An 8.5 kg battery, 150 mm wide, slides on a flat steel floor into the tail of a warehouse vehicle. Design the piece that steers it in and keeps it from shifting sideways, one on each side.

Measured from the vehicle's mid-line (x) and the drive axle (y, rearward): the hatch is 176 wide, and the tail wall's inner face is at y = 468. The battery ends up between y = 138 and 462. Hold-down straps, 32 wide, have feet that reach out to x = 102. Their M4 screws go into the floor at x = 92, y = 200 and 330, and can clamp your part too. An M4 stud sticks up 3 mm from the floor at x = 84, y = 400.

Side force is about 30 N. The battery is changed often, by one person who can't see the floor. 120 a year.

The person at the hatch can't aim, so the guides do it. Along most of their length their inner edges stand at x = 76, 1 mm from the battery on each side. From y = 420 they flare out to x = 90 at the mouth. That is 2 mm wider than the hatch on each side, so a battery that passes the hatch can't catch on a guide's end.

A flat strip is enough for 30 N. It is laser-cut from 6.35 mm 5052 aluminium, which needs no coating where the battery rubs, and tumbled to take off the burrs. Corners are rounded to 3 mm.

The strap screws clamp it through two 4.5 mm holes, so it needs no fixings of its own. Its outer edge at x = 102 supports the whole strap foot. A 6 mm hole clears the stud. Being flat, the same piece turned over serves the other side.

The part in FreeCAD (millimetres):

```python
"""Battery guide. The right one; turned over, it is the left."""

import FreeCAD as App
import Part
from FreeCAD import Vector

THICK = 6.35
CLEAR = {3: 3.4, 4: 4.5, 6: 6.6, 8: 9}  # clearance holes, ISO 273
HATCH_W = 176
BATTERY = (150, 323, 140)
STRAP_YS = (200, 330)
STRAP_SCREW_X = 92
STRAP_FOOT = 102
RUNNER_X, RUNNER_FROM, RUNNER_FLARE, RUNNER_TO = BATTERY[0] / 2 + 1, 176, 420, 466  # the battery's side guides; their mouth is wider than the hatch
GUIDE_YS = (-418, 400)
GUIDE_PITCH = 168


def drill(part, places, diameter):
    """Through holes along z in the part."""
    holes = [Part.makeCylinder(diameter / 2, THICK + 2, Vector(x, y, -1)) for x, y in places]
    return part.cut(holes)


mouth = HATCH_W / 2 + 2
points = [(RUNNER_X, RUNNER_FROM), (STRAP_FOOT, RUNNER_FROM), (STRAP_FOOT, RUNNER_TO), (mouth, RUNNER_TO), (RUNNER_X, RUNNER_FLARE)]
outline = Part.makePolygon([Vector(x, y, 0) for x, y in points + points[:1]])
guide = Part.Face(outline).extrude(Vector(0, 0, THICK))
corners = [e for e in guide.Edges if abs(e.CenterOfMass.z - THICK / 2) < 0.01]
guide = guide.makeFillet(3, corners)
guide = drill(guide, [(STRAP_SCREW_X, y) for y in STRAP_YS], CLEAR[4])
guide = drill(guide, [(GUIDE_PITCH / 2, GUIDE_YS[1])], 6)  # room for the stud of the guide sensor's standoff

result = guide
Part.show(result)
```
